The front bumper of a cleaning robot floats on four rubber mounts, and each mount needs a rigid spacer that hangs it under the frame. The frame is a 6 mm steel plate with a 9 mm hole at each place, reached from above. The mount's top face, 30 mm across, lies 106 mm below the plate's underside and carries an M8 stud that stands up 18 mm. The mount is 40 mm high, with its rubber bonded to steel at both ends. The rubber yields 10 N/mm sideways and may be pushed 20 mm, which puts 200 N across the spacer's lower end. Splashes of wash water are normal. 1,200 a year.

200 N at the end of 106 mm makes 21 N m. The mount's two faces stay parallel as it shears, which adds 200 x 40 / 2 = 4 N m, so the top joint sees 25 N m. The post itself hardly notices; what matters is that the joint under the plate stays closed. With a 30 mm face and 10 kN of screw tension it opens only at 10,000 x 30 / 8 = 37.5 N m. The same 30 mm matches the mount's face.

I use 6061 bar, faced to 106 mm. It weighs about 0.2 kg, against 0.6 kg in steel, and there are four. Each end has an M8 thread 22 mm deep. That swallows the 18 mm stud, and at the top it leaves ample thread for a screw through the plate. Both ends are alike, so the post can't be fitted upside down. Half-millimetre chamfers break the edges.

The part in CadQuery (millimetres):

```python
"""Bumper post, upright on the mount's top face at z = 0; the frame plate's underside is at z = 106.

DECKING_Z and BUMPER_PLATE_Z are heights above the floor, and serve only to work out the length.
"""

import cadquery as cq

DECKING_Z = 295
BUMPER_PLATE_Z = 144

BAR_THREAD = (8, 22)


def tapped_end(z, way, d, depth):
    """A blind thread on the axis, with its pilot running on to the drill's point."""
    core = d - {6: 1, 8: 1.25, 10: 1.5}[d]
    pilot = depth + 0.5 * d
    profile = [(0, 0), (d / 2, 0), (d / 2, depth), (core / 2, depth), (core / 2, pilot), (0, pilot + 0.3 * core)]
    return (
        cq.Workplane("XZ")
        .polyline([(r, z - way * s) for r, s in profile])
        .close()
        .revolve(360, (0, 0), (0, 1))
    )


def tapped_bar(diameter, length):
    return (
        cq.Workplane("XY")
        .circle(diameter / 2)
        .extrude(length)
        .faces("<Z or >Z")
        .edges()
        .chamfer(0.5)
        .cut(tapped_end(0, -1, *BAR_THREAD))
        .cut(tapped_end(length, 1, *BAR_THREAD))
    )


def make_bumper_post():
    return tapped_bar(30, DECKING_Z - BUMPER_PLATE_Z - 5 - 40)


result = make_bumper_post()
```
